- Hangs a driven wheel under the end of a robot's leg, from one side only.
- Datum: centre of the leg's flat end face; z up, x along the axle toward the bracket's side.
- The leg takes four M4 screws at x = ±18, y = ±16.
- The axle lies at z = -85. The tyre is 130 mm in diameter and 62 mm wide, centred on x = 0.
- A motor sleeve bolts against a face at x = 46, with a 39.5 mm pilot 3 mm long and four M3 screws on a 47 mm circle. The motor's 36 mm tail runs on to x = 65.
- Load: up to 64 N at the tyre's middle, and 4.5 N m about the axle at stall.
- Left and right legs use the same part.
- Dry, abrasive dust. Nine a year.

An angle of 4 mm sheet with one bend does this job. Milling it from solid would turn most of the block into chips. I use 5052-H32, which takes the 5 mm inside radius without cracking, and anodise it.

The wheel's load acts 48 mm from the middle of the hanging leg: 64 x 48 = 3,070 N mm. In the full 56 x 4 mm section that is 21 MPa. Even if the 16 mm of metal beside the sleeve's hole carried it all, it would be 71 MPa, well below the yield of about 190.

The leg's inner face at x = 46 clears the tyre's flank by 15 mm, and the top plate clears the tread by 16 mm. The lower end is rounded about the axle at 28 mm radius. The 39.8 mm hole is an easy fit on the pilot and lets the motor's tail through. The top screw pattern is symmetrical, so turning the bracket half round suits the other side.

The part in CadQuery (millimetres):

```python
"""Wheel bracket."""

from math import cos, radians, sin
import cadquery as cq

CLEAR_M3 = 3.4
CLEAR_M4 = 4.5
BEND_R = 5
AXLE = 177
SHIN_END = 92
SHIN_H = 56
FOOT_SCREWS = [(x, y) for x in (-18, 18) for y in (-16, 16)]
FOOT_PLATE_T = 4
BRACKET_REACH, BRACKET_BACK, BRACKET_END_R, BRACKET_CORNER = 50, 36, SHIN_H / 2, 4
SLEEVE_PCD = 47
SLEEVE_PILOT = 39.5
SLEEVE_SEAT = SLEEVE_PILOT + 0.3


def ring(diameter, count=4, start=45, centre=(0, 0)):
    """Points on a pitch circle."""
    angles = [radians(start + 360 * k / count) for k in range(count)]
    return [(centre[0] + diameter / 2 * cos(a), centre[1] + diameter / 2 * sin(a)) for a in angles]


AXLE_DROP = AXLE - SHIN_END


def make_wheel_bracket():
    """Angle under the shin: its top face is z = 0, its leg hangs at +x."""
    t, inside = FOOT_PLATE_T, BRACKET_REACH - FOOT_PLATE_T
    bottom = -AXLE_DROP - BRACKET_END_R
    outline = (
        cq.Workplane("YZ")
        .slot2D(2 * (AXLE_DROP + BRACKET_END_R), 2 * BRACKET_END_R, 90)
        .extrude(BRACKET_REACH, both=True)
    )
    sleeve_holes = (
        cq.Workplane("YZ", origin=(0, 0, -AXLE_DROP))
        .circle(SLEEVE_SEAT / 2)
        .pushPoints(ring(SLEEVE_PCD))
        .circle(CLEAR_M3 / 2)
        .extrude(BRACKET_REACH)
    )
    foot_holes = cq.Workplane("XY").pushPoints(FOOT_SCREWS).circle(CLEAR_M4 / 2).extrude(-t)
    return (
        cq.Workplane("XZ")
        .polyline([(-BRACKET_BACK, 0), (-BRACKET_BACK, -t), (inside, -t), (inside, bottom), (BRACKET_REACH, bottom),
                   (BRACKET_REACH, 0)])
        .close()
        .extrude(SHIN_H / 2, both=True)
        .edges(cq.selectors.NearestToPointSelector((inside, 0, -t)))
        .fillet(BEND_R)
        .edges(cq.selectors.NearestToPointSelector((BRACKET_REACH, 0, 0)))
        .fillet(BEND_R + t)
        .intersect(outline)
        .edges("|Z")
        .edges("<X")
        .fillet(BRACKET_CORNER)
        .cut(sleeve_holes)
        .cut(foot_holes)
    )


result = make_wheel_bracket()
```
